A printed card above six ports needs a clear cover that protects it from rubbing and comes off by fingernail from a notch at the top edge, without tools. From the module's centre and the panel's front face, its seat is 93.2 mm wide at z = 1.2, with jack faces below y = 5.8 and the bezel's top edge at y = 16.25, and its front should lie flush at z = 2.4. The bezel offers slots 3.4 mm wide: two at the ends, reaching in from x = ±46.6 to ±44.5 at y = 9.5, and three at x = 0 and ±31 below an edge at y = 7.8, all with catches 6 mm behind the panel's front; 240,000 are needed a year.

The plate is 1.2 mm thick to lie flush, 10.2 mm high and almost 93 wide. Five legs hold it: one at each end, and three along the lower edge, where a long thin plate would otherwise lift.

Each leg is 3.2 mm wide and 1.2 thick, with a 0.55 mm barb. In its slot it must bend 0.45 mm over about 7.5 mm, a strain of 1.5 x 1.2 x 0.45/7.5² = 1.4%, which polycarbonate stands. That material is also clear.

The barbs are ramped on both sides. The ramp toward the leg's tip lets them snap in; the one toward the plate, at 60 degrees, lets them go when the cover is peeled, where a square hook would lock. I estimate 3.5 to 11 N for each, depending on friction and on how far the plate gives.

It is injection moulded in a polished tool. Fingers of the cavity half form the end legs' barbs, and one slide those under the plate.

CAD program (FreeCAD, mm):

```python
"""Label cover, drawn about its own middle, which sits at y = 11.1 from the module's centre; z = 0 is the panel's front face.

A leg at each end and three along its lower edge; it is peeled off from the notch in the bezel.
"""

from math import radians, tan

import FreeCAD as App
import Part
from FreeCAD import Vector

DRAFT = 0.5
BEZEL_T = 2.4
PORT_PITCH = 15.5
PLAY = 0.1
PAD_Y = 7.8
COVER_W, COVER_H, COVER_T, COVER_Y = 93, 10.2, 1.2, 11.1
LEG_Y = 9.5
LEG_W = 3.2
LEG_T = 1.2
LEG_CATCH = 6
MID_LEGS = 3
BARB = 0.55
BARB_L = 2
BARB_ANGLE = 60


def row(count, pitch):
    return [(i - (count - 1) / 2) * pitch for i in range(count)]


LEG_XS = row(MID_LEGS, 2 * PORT_PITCH)
RECESS_Z, LEAN = BEZEL_T - COVER_T, tan(radians(DRAFT))
BARB_Z = PLAY / 2 - LEG_CATCH - BARB / tan(radians(BARB_ANGLE))


def make_leg(angle):
    """A leg of the cover, with a barb toward +x that is ramped both ways, turned by angle about Z."""
    lean, tip = LEG_CATCH * LEAN, -LEG_CATCH - BARB_L
    profile = [(-LEG_T - lean, RECESS_Z), (lean / 2 - LEG_T, tip), (-PLAY, tip), (BARB, BARB_Z - 2 * PLAY), (BARB, BARB_Z),
               (0, PLAY / 2 - LEG_CATCH), (-lean, RECESS_Z)]
    points = [Vector(x, LEG_W / 2, z) for x, z in profile]
    face = Part.Face(Part.makePolygon(points + points[:1]))
    leg = face.extrude(Vector(0, -LEG_W, 0))
    return leg.rotated(Vector(0, 0, 0), Vector(0, 0, 1), angle)


width = COVER_W - 2 * LEG_CATCH * LEAN
cover = Part.makeBox(width, COVER_H, COVER_T, Vector(-width / 2, -COVER_H / 2, RECESS_Z))
legs = []
for x, angle in ((COVER_W / 2, 0), (-COVER_W / 2, 180)):
    legs.append(make_leg(angle).translated(Vector(x, LEG_Y - COVER_Y, 0)))
for x in LEG_XS:
    legs.append(make_leg(90).translated(Vector(x, PAD_Y - PLAY - COVER_Y, 0)))

result = cover.multiFuse(legs).removeSplitter()
Part.show(result)
```
